On a pipette's toe, a spacing slider runs against two preset stops. This is the body of one stop. The user slides it along the toe cover, and a sprung toothed shoe locks it. Heights are from the cover's crown, lengths from the shoe's centre, in mm.

- Cover: half section is a cubic curve with poles (0, 0), (8.5, 0), (13, −2.5), (13.3, −7). A slot 4.4 wide runs along the crown; both shoulders carry scale ticks for the shoe's centre, 1.73 apart, from 6 out to 7.5 or 9.5 off the middle.
- Slider: halts 5.8 from the centre and pushes with 10 N. Its wings pass below −7.3.
- Shoe: its key in the slot is 7 long and 4.2 wide, from −2.8 to −1.0. It sinks 0.9 for release.
- Button: hollow 11.5 × 7.6, rim at 2.4, central stem up to 3.8 thick below 0.6. It sinks with the shoe.
- Spring: 5 outside, 4.1 inside, stands at 0.6 and presses with up to 5.1 N.
- Wiped with 70% ethanol; 8,000 a year.

The slider's 10 N must reach the shoe without bending the button's stem. Two lugs therefore hang in the slot, 0.1 mm from the ends of the shoe's key. The stem has at least 0.15 mm of room all round in its 4.1 mm hole, so the lugs touch first. A lug sees 10 N × 1.9 mm / 3.4 mm³ = 5.6 MPa. It reaches 2.9 mm below the crown, so it still overlaps the key by 1 mm when the shoe is down.

The rest is a saddle that follows the cover's curve, which keeps it from turning. It is 11.6 mm long, to halt the slider at 5.8 mm. At the crown it is 1.3 mm high and stays 0.2 mm below the pressed button's rim.

A raised block of 11.1 × 7.2 mm guides the button with 0.2 mm a side, and its 5.4 mm pocket holds the spring. A fine groove on each shoulder reads against the ticks. An unbroken saddle would hide every tick within 5.8 mm of it, so each shoulder has a window right through, 3 mm along the toe and from 6.8 to 9.7 mm off the middle. With ticks 1.73 mm apart, at least one always shows, the short ones by 0.7 mm. The 2.3 mm of groove outside the window points at the tick, or midway between two.

I mould it in acetal, which slides easily on the cover. All its shapes suit a straight pull.

The model, in CadQuery:

```python
"""Stop base. The cover's crown is at z = 66 (TOE_TOP), the shoe's centre at x = y = 0; Y runs along the toe."""

import cadquery as cq

SEAM = 59
TOE_TOP = 66
TOE_BASE = 14.5
TOE_SHOULDER = 13.3
WING_Z = 40.4
STOP_L = 11.6
STOP_T = 1.3
STOP_EDGE = 0.9
STOP_SLOT = 4.4
BUTTON_W = 13.5
BUTTON_L = 9.6
BUTTON_Z = 68.4
BUTTON_T = 1
SHOE_L = 7
WINDOW_IN = 6.8
WINDOW_OUT = 9.7
WINDOW_L = 3
SPRING_SEAT = TOE_TOP + 0.6


def turned(*profile):
    """A round solid about Z from corners (diameter, z)."""
    return cq.Workplane("XZ").polyline([(d / 2, z) for d, z in profile]).close().revolve(360, (0, 0, 0), (0, 1, 0))


def block(x0, x1, y0, y1, z0, z1):
    return (
        cq.Workplane("XY")
        .box(abs(x1 - x0), abs(y1 - y0), abs(z1 - z0), centered=False)
        .translate((min(x0, x1), min(y0, y1), min(z0, z1)))
    )


def saddle(offset, y0, y1, bottom=30, side=None):
    """The toe's cross-section, grown by offset on top and by side at the flanks, from y0 to y1."""
    side = offset if side is None else side
    lean = (TOE_BASE - TOE_SHOULDER) / (SEAM - WING_Z)
    x, top = TOE_SHOULDER + side, TOE_TOP + offset
    foot = x + lean * (SEAM - bottom)
    right = [(x, SEAM), (x - 0.3, TOE_TOP - 2.5 + offset), (8.5 + side, top), (0, top)]
    left = [(-u, z) for u, z in right]
    return (
        cq.Workplane("XZ", origin=(0, y1, 0))
        .moveTo(-x, SEAM)
        .lineTo(-foot, bottom)
        .lineTo(foot, bottom)
        .lineTo(x, SEAM)
        .bezier(right)
        .bezier(left[::-1])
        .wire()
        .extrude(y1 - y0)
    )


button = (
    cq.Workplane("XY", origin=(0, 0, TOE_TOP))
    .rect(BUTTON_W - 2 * BUTTON_T - 0.4, BUTTON_L - 2 * BUTTON_T - 0.4)
    .extrude(BUTTON_Z + 0.5 - TOE_TOP)
    .edges("|Z")
    .fillet(2.2)
)
base = (
    saddle(STOP_T, -STOP_L / 2, STOP_L / 2, side=STOP_EDGE)
    .union(button)
    .intersect(block(-20, 20, -20, 20, SEAM + 0.3, 80))
    .cut(saddle(0.02, -STOP_L, STOP_L))
)

# lugs in the cover's slot pass the slider's push to the shoe at the level of its teeth
for s in (1, -1):
    base = base.union(
        block(0.1 - STOP_SLOT / 2, STOP_SLOT / 2 - 0.1, s * (SHOE_L / 2 + 0.1), s * STOP_L / 2, TOE_TOP - 2.9, TOE_TOP + 0.5)
    )
base = base.cut(turned((0, SEAM), (4.1, SEAM), (4.1, SPRING_SEAT), (5.4, SPRING_SEAT), (5.4, 72), (0, 72)))

# an index line on each shoulder, and inside it a window that shows the cover's ticks
below = saddle(STOP_T - 0.25, -1, 1, side=STOP_EDGE - 0.2)
for s in (1, -1):
    base = base.cut(block(s * (BUTTON_W / 2 + 0.5), s * 12, -0.25, 0.25, SEAM, 70).cut(below))
    base = base.cut(block(s * WINDOW_IN, s * WINDOW_OUT, -WINDOW_L / 2, WINDOW_L / 2, SEAM, 70))

result = base
```
